Suction and a magnetic seal hold a refrigerator door shut. Two levers, joined by an upright grip bar, turn the hand's pull into a push against the cabinet.

- Datum: the lever's upright pivot axis, at mid-height. x runs toward the door's middle, y toward the door.
- Pivot pin: 4 mm, fixed in the lever. It turns in a base, up to 27.5 mm high, which stands inside the lever from x = −7 to 12 mm. The base's front lies at y = −5 mm, its outer corner rounded to within 6 mm of the axis. Only a nose at x = 9 to 12 mm reaches forward to y = −7.5 mm, where the lever's front wall rests on it. Ribs beside the base end at x = −7, y = 10.4 mm and must stop the lever after 24°.
- Grip bar: 29 × 12 mm, centre at x = 39, y = −5 mm. Two 3.5 mm screws, 8 mm above and below the middle, enter it from the rear.
- Pusher: its front edge waits at y = 6.7 mm, out to x = −19 mm. It needs about 7 mm of travel and twice the hand's force.
- Load: half of a 60 N pull, 182,500 times.
- Room: 25 mm ahead of the axis, 21 mm outward.
- Wiped with 70% ethanol. 24,000 a year.

The pusher needs twice the hand's force. With the bar 39 mm from the pivot and the heel 19 mm from it, 30 N at the bar becomes 30 × 39 / 19 = 62 N at the heel, and 24° moves the heel about 7 mm.

- **Shape.** The lever is a channel, 34 mm high with 2.5 mm walls, open toward the door. It hides the base, and its even walls suit moulding in glass-filled PA6. Its open edges meet the base's stops.
- **Bar seat.** The front steps back behind the bar, which lies 0.2 mm from a shoulder and stands 1 mm proud. The screw heads sit inside the channel, out of sight.
- **Strength.** The seat is the shallowest part. Its 2.5 mm floor alone would see 30 × 14.7 / (34 × 2.5² / 6) = 12 MPa, low enough for many pulls; the rims beside it help further.
- **Pivot.** The hole is drilled through both walls after moulding, to 3.9 mm. The 4 mm pin is pressed in and turns in the base.

CAD program (build123d, mm):

```python
"""Handle lever."""

from build123d import *

WALL = 2
INNER_R = 0.5 * WALL
PIVOT_D = 4
ARM_H = 34
ARM_SIDE, ARM_SEAM, ARM_FRONT, ARM_WALL = -19, 6.7, -10, 2.5
BAR_X = 39
BAR_Y = -5
BAR_W = 29
BAR_T = 12
BAR_SCREW_Z = 8


def poly(points, r=0, grow=0):
    """A sketch from its corners; a third number is that corner's radius."""
    if sum(a[0] * b[1] - a[1] * b[0] for a, b in zip(points, points[1:] + points[:1])) < 0:
        points = points[::-1]
    with BuildSketch() as sketch:
        Polygon(*[p[:2] for p in points], align=None)
        for u, v, *own in points:
            if radius := own[0] if own else r:
                fillet(sketch.vertices().sort_by_distance((u, v, 0))[0], radius)
        if grow:
            offset(amount=grow, kind=Kind.INTERSECTION)
    return sketch.face()


def rect(u0, u1, v0, v1, r=0, grow=0):
    return poly([(u0 - grow, v0 - grow), (u1 + grow, v0 - grow), (u1 + grow, v1 + grow), (u0 - grow, v1 + grow)], r and r + grow)


def oblong(w, h, r=0, grow=0):
    return rect(-w / 2, w / 2, -h / 2, h / 2, r, grow)


def discs(d, places=((0, 0),)):
    return [Pos(u, v) * Face(Wire.make_circle(d / 2)) for u, v in places]


def prisms(axis, start, end, sketches, draft=0, r=0):
    """Sketches in the other two axes, extruded from start to end and narrowing by the draft; r rounds the end."""
    plane = {"x": Plane.YZ.offset(start), "y": Plane.XZ.offset(-start), "z": Plane.XY.offset(start)}[axis]
    run = (0, 0, abs(end - start))
    faces = sketches if isinstance(sketches, list) else [sketches]
    solids = [Solid.extrude_taper(f, run, draft) if draft else Solid.extrude(f, run) for f in faces]
    if r:
        solids = [s.fillet(r, s.faces().sort_by(Axis.Z)[-1].edges()) for s in solids]
    return [plane.location * (s if (end > start) != (axis == "y") else s.mirror(Plane.XY)) for s in solids]


def pad(*extrusion):
    add(prisms(*extrusion))


def cut(*extrusion):
    add(prisms(*extrusion), mode=Mode.SUBTRACT)


def trim(*extrusion):
    add(prisms(*extrusion), mode=Mode.INTERSECT)


def lever_body(inset):
    bar_side, bar_rear = BAR_X - BAR_W / 2 - 0.2, BAR_Y + BAR_T / 2
    plan = [(ARM_SIDE - 0.1, 12), (ARM_SIDE, 5.2), (-2, ARM_FRONT), (bar_side - 0.2, ARM_FRONT), (bar_side, bar_rear), (BAR_X + 9, bar_rear), (BAR_X + 9.2, 12)]
    with BuildPart() as part:
        pad("y", ARM_SEAM, ARM_FRONT, oblong(120, ARM_H - 2 * inset), 1)
        trim("z", -ARM_H, ARM_H, poly(plan, grow=-inset))
        if inset:
            fillet([e for e in part.edges() if e.center().Y < ARM_SEAM - 1], INNER_R)
    return part.part


drilled = True

with BuildPart() as part:
    add(lever_body(0))
    add(lever_body(ARM_WALL), mode=Mode.SUBTRACT)
    cut("y", 0, ARM_SEAM, discs(4, [(BAR_X, s * BAR_SCREW_Z) for s in (-1, 1)]))
    if drilled:
        cut("z", -ARM_H, ARM_H, discs(PIVOT_D - 0.1))

result = part.part
```
